This plate is the backbone of a small quadcopter frame. From the frame's centre, with the nose toward -x, M3 standoffs stand on it at (-49.4, ±10.5), (±22.7, ±9.3) and (49.3, ±7.5) mm. M3 press nuts go in from above at (±10, ±10); they need 4.2 mm holes and 4.4 mm of material from their centres to any edge.

Four arm roots lie flat underneath, heading out at 48.2° from the x axis, with a second plate clamping them from below. A hard landing puts 50 N on an arm 97 mm from the centre, or about 3.8 N m where the plates end, some 21 mm out. Propeller discs pass 15 mm either side of the centreline near the nose. Weight matters, and we need 400 a year, first as a trial set for fit and later for flight.

Everything that mates with the plate is flat, so it is routed from 2 mm sheet. The parts list's phenolic laminate serves the trial set only; flight plates take the same outline in carbon-epoxy.

The body tapers from about 29 mm wide at the front standoffs to 22 mm at the rear ones, inside the propellers' 15 mm limit. At x = 10 that taper would leave only 2.3 mm from a press nut's centre to the edge. Two pointed wings a side, about 40 mm across in all, give the nuts their 4.4 mm and carry the plate out over the arm roots.

Seven pairs of slanted windows save weight and leave a 3.2 mm spine. They stay 4.4 mm from the nut centres, which leaves a 2.3 mm web beside each hole. Most window corners have a 1.1 mm radius for a 2 mm cutter; two pairs beside the nuts have 0.8 mm and need a smaller one.

The model, in CadQuery:

```python
"""Main plate."""

import math
import cadquery as cq

STACK = 20  # 20 x 20 flight-controller pattern
FRONT_POST = (-49.4, 10.5)
MIDDLE_POST = (22.7, 9.3)
REAR_POST = (49.3, 7.5)
PLATE_T = 2
SCREW_HOLE = 3.2
NUT_HOLE = 4.2
NUT_SEAT_R = 4.4  # laminate kept round each nut: the least distance from its centre to an edge
NOSE_HALF, TAIL_HALF = 14.3, 10.9  # at the front and at the rear standoffs
NOSE_X, TAIL_X = -56.8, 55.5
NOSE_SHOULDER_X, NOSE_SHOULDER_R = -51, 11
TAIL_SHOULDER_X, TAIL_SHOULDER_R = 51.3, 7
PRONG_R = 0.6
TAIL_NOTCH = (47.8, 3.1, 2.6)
TAIL_KNEE = (52.3, 4.3, 5)
WING = (9, 20.4, 0.8)
WING_HOLLOW = (15.7, 17)  # sharp corner and radius of the hollow between the wing tips
WING_FRONT = (-19, 18)  # x where the wing leaves the edge, radius
WING_REAR = (20, 18)
CHIN_X, CHIN_R = -46.3, 1.5
CHIN_KNEE = (-50.6, 6.2, 15)
WINDOW_X, WINDOW_PITCH, WINDOW_W, WINDOW_SLANT, WINDOW_R = -35.8, 9.8, 6.7, 48, 1.1
SPINE, RAIL = 3.2, 2.9
TOP_WINDOWS = (0, 2, 3, 4, 6, 7)
MAIN_WINDOWS = (-1, *TOP_WINDOWS)
SEAT_R = 3.5  # laminate kept round each screw
NUT_WINDOWS, NUT_WINDOW_W, NUT_WINDOW_R = (2, 4), 7.2, 0.8  # the main plate's windows that narrow past a press nut
SIDES = (-1, 1)
QUARTERS = [(sx, sy) for sx in SIDES for sy in SIDES]
END_POSTS = [(x, side * y) for x, y in (FRONT_POST, REAR_POST) for side in SIDES]
MIDDLE_POSTS = [(sx * MIDDLE_POST[0], sy * MIDDLE_POST[1]) for sx, sy in QUARTERS]
STACK_POINTS = [(sx * STACK / 2, sy * STACK / 2) for sx, sy in QUARTERS]


def tan(degrees):
    return math.tan(math.radians(degrees))


def profile(corners):
    """A closed outline through corners (x, y, radius), each rounded by its radius."""
    points = [cq.Vector(x, y) for x, y, _ in corners]
    blends = []
    for k, (_, _, radius) in enumerate(corners):
        here = points[k]
        back, ahead = (points[k - 1] - here).normalized(), (points[(k + 1) % len(points)] - here).normalized()
        half = back.getAngle(ahead) / 2
        run, sag = radius / math.tan(half), radius / math.sin(half) - radius
        blends.append((here + back * run, here + (back + ahead).normalized() * sag, here + ahead * run))
    last = blends[-1][2]
    outline = cq.Workplane("XY").moveTo(last.x, last.y)
    for start, middle, end in blends:
        if (start - last).Length > 1e-6:
            outline = outline.lineTo(start.x, start.y)
        if (end - start).Length > 1e-6:
            outline = outline.threePointArc((middle.x, middle.y), (end.x, end.y))
        last = end
    return outline.close()


def both_sides(half):
    """The corners of one half, followed by their mirror images across the x axis."""
    return half + [(x, -y, radius) for x, y, radius in reversed(half) if y]


def edge_y(x):
    """Half the width of the tapering body at x."""
    return NOSE_HALF + (TAIL_HALF - NOSE_HALF) * (x - FRONT_POST[0]) / (REAR_POST[0] - FRONT_POST[0])


def on_edge(x, radius):
    return (x, edge_y(x), radius)


NOSE_PRONG = [(NOSE_X, FRONT_POST[1], PRONG_R), on_edge(NOSE_SHOULDER_X, NOSE_SHOULDER_R)]
TAIL = [on_edge(TAIL_SHOULDER_X, TAIL_SHOULDER_R), (TAIL_X, REAR_POST[1], PRONG_R), TAIL_KNEE, TAIL_NOTCH]


def chevron(place, screws, nuts, width=WINDOW_W, radius=WINDOW_R):
    """A pair of slanted windows beside the spine, kept clear of the seats of screws and nuts."""
    x = WINDOW_X + place * WINDOW_PITCH
    outer = edge_y(x + WINDOW_PITCH) - RAIL
    lean = (outer - SPINE / 2) / tan(WINDOW_SLANT)
    corners = [(x, SPINE / 2), (x + width, SPINE / 2), (x + width + lean, outer), (x + lean, outer)]
    screw_seats = cq.Workplane("XY").pushPoints(screws).circle(SEAT_R + radius).extrude(-PLATE_T)
    nut_seats = cq.Workplane("XY").pushPoints(nuts).circle(NUT_SEAT_R + radius).extrude(-PLATE_T)
    # the window less its corner radius, below the plate; its top face is then grown back with round corners
    core = (
        cq.Workplane("XY")
        .polyline(corners)
        .close()
        .offset2D(-radius, "intersection")
        .extrude(-PLATE_T)
        .cut(screw_seats)
        .cut(nut_seats)
    )
    window = core.faces(">Z").wires().toPending().offset2D(radius).extrude(PLATE_T, combine=False)
    return window.mirror("XZ", union=True)


def wings():
    """The two pointed wings over the arm roots, with the hollow between them."""
    x, y, radius = WING
    return [(-x, y, radius), (0, *WING_HOLLOW), (x, y, radius)]


plate = profile(
    both_sides([(CHIN_X, 0, CHIN_R), CHIN_KNEE, *NOSE_PRONG, on_edge(*WING_FRONT), *wings(), on_edge(*WING_REAR), *TAIL])
).extrude(PLATE_T)

for place in MAIN_WINDOWS:
    sizes = (NUT_WINDOW_W, NUT_WINDOW_R) if place in NUT_WINDOWS else (WINDOW_W, WINDOW_R)
    plate = plate.cut(chevron(place, MIDDLE_POSTS, STACK_POINTS, *sizes))

screw_holes = cq.Workplane("XY").pushPoints(END_POSTS + MIDDLE_POSTS).circle(SCREW_HOLE / 2).extrude(PLATE_T)
nut_holes = cq.Workplane("XY").pushPoints(STACK_POINTS).circle(NUT_HOLE / 2).extrude(PLATE_T)

result = plate.cut(screw_holes).cut(nut_holes)
```
